Inside a steel battery box, the end wall needs protection from acid and must be insulated from the lead-acid cells beside it. Take the top of the floor's rubber lining as datum. The cells stand on it and are 335 mm high. Along the end wall, six drain slots, each 50 mm long, pass through this 5 mm lining and the 4 mm steel floor under it. The linings on the two long walls leave 427 mm between them. A steel ledge crosses the end wall with its underside 368.5 mm above the datum, and its weld bead needs 6 mm below it. Spacers 8 mm thick will be glued to this part, and they and the cells take up all but 2 mm of the length at this end, apart from assembly play. 240 are used each year.

The wall needs a continuous skin that acid does not attack and that insulates. EPDM sheet does both, and it can be bonded to the steel with its seams filled.

It is 2 mm thick, which is all that the cells and spacers leave. The width is 427 mm, so the sheet meets the linings on both long walls.

From the floor lining it rises 362.5 mm. That ends exactly 6 mm under the ledge, so the sheet lies flat and does not ride up on the weld bead. It also stands 27.5 mm above the cells' tops, so acid creeping over a cell's edge still meets rubber.

The piece is a plain rectangle without holes, because any opening would be a way to the steel. A laser cuts it from sheet.

At the drain slots the sheet alone would leave a gap in the skin. It ends at the top of the floor lining, so at each slot a patch of wall 50 mm wide and 9 mm high has no rubber, just where acid runs out. The acid-proof adhesive that fills the seams is therefore also brushed over these six patches and the sheet's edge above them, before the cells go in. This coat closes the skin and leaves the slots open.

CAD program (CadQuery, mm):

```python
"""End lining. Y points up; the top of the floor's lining, the brief's datum, lies at Y = 124."""

import cadquery as cq

CELL_L = 212
CELL_PLAY = 1.5
TRAY_T = 4
TRAY_Z = 115
TRAY_H = 390
LINER_T, LINING_T, BEAD_ROOM = 5, 2, 6  # bonded rubber on floor and walls: 60 and more of creepage from a pole to steel, where 35 are asked
TRAY_W = 2 * (CELL_L + CELL_PLAY + LINING_T)
TRAY_TOP, CELL_Z = TRAY_Z + TRAY_H, TRAY_Z + TRAY_T + LINER_T
LEDGE_T = 6
LID_SEAL_GAP = 6.5
LEDGE_TOP = TRAY_TOP - LID_SEAL_GAP
END_LINING_TOP = LEDGE_TOP - LEDGE_T - BEAD_ROOM

lining = (
    cq.Workplane("XY", origin=(0, CELL_Z, 0))  # below this edge, the wall at the drain slots is brushed with the seams' adhesive
    .box(TRAY_W - 2 * LINING_T, END_LINING_TOP - CELL_Z, LINING_T, centered=(True, False, False))
)

result = lining
```
